- The post hangs a food gripper's plate below its flange disc. Datum: the post's axis, x along the plate, y to the back.
- Top: a 26 mm boss with a 5.95 mm pilot, 3 mm long. Two M5 screws, 8 mm out at 45° and 225°, reach 10.2 mm in. A 4 mm dowel, 9 mm out at 135°, must stand 3 mm proud.
- Foot: a plate 3.42 mm thick. Two M4 × 12 screws come up at y = ±8 mm. Two 4 mm dowels at x = ±8 mm must stand 3 mm proud.
- Back: a hose clip 10 mm wide, held by an M4 screw 16 mm above the foot.
- Robot screw heads hang 1.6 mm below the boss face. A hex key needs at least 35 mm between them and the plate.
- A knock bends it with 13 N m; 800 a year.
- Washed daily above food: it must not trap water or drop a dowel.

Strength is no problem here: 13 N m on a 26 mm round bar gives under 10 MPa. Access and hygiene decide the shape.

At 39 mm long, the post leaves 37.4 mm under the robot screw heads for the key. It is solid 6061-T6, because a hollow one could hold wash water. A sawn length of bar is milled to 24 mm over four flats, and the back flat seats the hose clip.

All holes are blind. The dowel holes are 3.97 mm across and 8 mm deep; each takes 7 mm of a 10 mm dowel in a press fit, to keep it from falling out. The M5 threads are 12 mm deep for 10.2 mm of screw.

The foot's M4 threads are 10.5 mm deep, and their drill points end 12.6 mm up. The clip's thread, centred at 16 mm, therefore passes 1.4 mm above the rear one.

CAD program (CadQuery, mm):

```python
"""Post. Solid, so that it holds no wash water. Origin: the middle of the top face."""

import math
import cadquery as cq

PILOT_D = 6
PILOT_HOLE = 4.5
EDGE = 0.4  # broken edges and lead-ins
PITCH = {4: 0.7, 5: 0.8, 6: 1}
POST_D, POST_FLATS, POST_L = 26, 24, 39
POST_SCREW_R, POST_DOWEL_R, POST_SCREW_ANGLE = 8, 9, 45
POST_THREAD = {5: 12, 4: 10.5}  # tapped depths
DOWEL_D = 4
DOWEL_IN = 7
DOWEL_PRESS = 0.03
DOWEL_HOLE = DOWEL_IN + 1
FOOT_R = 8  # screws across the plate, dowels along it
HOSE_H = 5  # the supply hose passes behind the post this high over the plate
CLIP_REACH = 11


def tap_drill(d):
    return round(d - PITCH[d], 1)


def drill_depth(d, thread):
    """Full-diameter depth of the hole under a thread of that depth."""
    return thread + 1.6 * PITCH[d]


def point(d):
    """Length of a 118 degree drill point."""
    return d / 2 / math.tan(math.radians(59))


def polar(r, angle):
    return r * math.cos(math.radians(angle)), r * math.sin(math.radians(angle))


POST_SCREWS = [polar(POST_SCREW_R, POST_SCREW_ANGLE + a) for a in (0, 180)]
POST_DOWEL = polar(POST_DOWEL_R, POST_SCREW_ANGLE + 90)
FOOT_SCREWS = [(0, FOOT_R), (0, -FOOT_R)]
FOOT_DOWELS = [(FOOT_R, 0), (-FOOT_R, 0)]
CLIP_Z = HOSE_H + CLIP_REACH  # the clip's screw over the post's foot


def hole_shape(*steps, tip):
    """A hole down from z = 0 as a solid: (diameter, depth) along its wall, then a point of that length."""
    profile = [(0, 0), *((d / 2, -z) for d, z in steps), (0, -steps[-1][1] - tip)]
    return cq.Workplane("XZ").polyline(profile).close().revolve(360, (0, 0), (0, 1))


def plain_hole(d, depth, tip):
    return hole_shape((d + 2 * EDGE, 0), (d, EDGE), (d, depth), tip=tip)


def tapped_hole(d, thread):
    """Blind and tapped."""
    core = tap_drill(d)
    return hole_shape(
        (d + EDGE, 0), (d, EDGE / 2), (d, thread), (core, thread), (core, drill_depth(d, thread)), tip=point(core)
    )


def from_below(z):
    """x stays, y is mirrored."""
    return cq.Plane(origin=(0, 0, z), xDir=(1, 0, 0), normal=(0, 0, -1))


def holes(plane, points, shape):
    """The hole's solid at each of the points, going down into the plane."""
    return cq.Workplane(plane).pushPoints(points).eachpoint(shape.val(), useLocalCoordinates=True)


top = cq.Plane.XY()
foot = from_below(-POST_L)
back = cq.Plane(origin=(0, POST_FLATS / 2, CLIP_Z - POST_L), xDir=(1, 0, 0), normal=(0, 1, 0))

dowel_hole = plain_hole(DOWEL_D - DOWEL_PRESS, DOWEL_HOLE, tip=point(DOWEL_D))
post = (
    cq.Workplane("XY")
    .circle(POST_D / 2)
    .extrude(-POST_L)
    .intersect(cq.Workplane("XY").rect(POST_FLATS, POST_FLATS).extrude(-POST_L))
    .edges("not |Z")
    .chamfer(EDGE)
    .cut(plain_hole(PILOT_D, PILOT_HOLE, tip=point(PILOT_D)))
    .cut(holes(top, POST_SCREWS, tapped_hole(5, POST_THREAD[5])))
    .cut(holes(top, [POST_DOWEL], dowel_hole))
    .cut(holes(foot, FOOT_SCREWS, tapped_hole(4, POST_THREAD[4])))
    .cut(holes(foot, FOOT_DOWELS, dowel_hole))
    .cut(holes(back, [(0, 0)], tapped_hole(4, POST_THREAD[4])))
)

result = post
```
